At each end of a magnet rotor that turns at up to 10,080 rpm, there must be metal that can be drilled away to balance it. The part sits on a 15.97 mm shaft seat against the end of the magnets, which are 32.1 mm across with north and south by turns, and a thin sleeve of 32.3 mm bore overhangs them by 4 mm and needs support there. The rotor room is dry, and 3,000 pieces are needed a year.

The ring touches the ends of magnets of both poles, so steel would bridge them and waste flux. Brass does not, and it is heavy, so a small drilled spot counts. It also turns and drills cleanly.

The outside is 32.1 mm, level with the magnets, so the sleeve is bonded over one even cylinder. The 16 mm bore leaves 0.03 mm for retaining compound on the seat. The thickness of 4 mm fills the sleeve's overhang.

That leaves 8 mm of radial width to drill. A spot 3 mm across and 2 mm deep removes 14 mm³, or 0.12 g, which at 12 mm radius corrects 1.4 g mm.

Bore, rim and one face are turned in one chucking, so the blank adds little unbalance of its own. All edges are broken by 0.3 mm.

CAD program (build123d, mm):

```python
"""Balance ring."""

import math
from build123d import *

EDGE = 0.3  # broken edges
CORE_BORE = 16
MAGNET_D = 32.1
BALANCE_T = 4


def outline(*corners):
    """(diameter, z) points through the corners; a third number chamfers that corner."""
    points = []
    for k, (d, z, *chamfer_size) in enumerate(corners):
        if not chamfer_size:
            points.append((d, z))
            continue
        for other in (corners[k - 1], corners[(k + 1) % len(corners)]):
            share = chamfer_size[0] / math.hypot((other[0] - d) / 2, other[1] - z)
            points.append((d + (other[0] - d) * share, z + (other[1] - z) * share))
    return points


def section(*corners):
    """Half section through (diameter, z) corners, to revolve about z."""
    with BuildSketch(Plane.XZ) as half:
        Polygon(*[(d / 2, z) for d, z in outline(*corners)], align=None)
    return half.sketch


def band(inside, outside, z, length, edge=None):
    """Half section of a plain ring or groove."""
    more = (edge,) if edge else ()
    return section((inside, z, *more), (outside, z, *more), (outside, z + length, *more), (inside, z + length, *more))


with BuildPart() as ring:
    revolve(band(CORE_BORE, MAGNET_D, 0, BALANCE_T, EDGE), Axis.Z)

result = ring.part
```
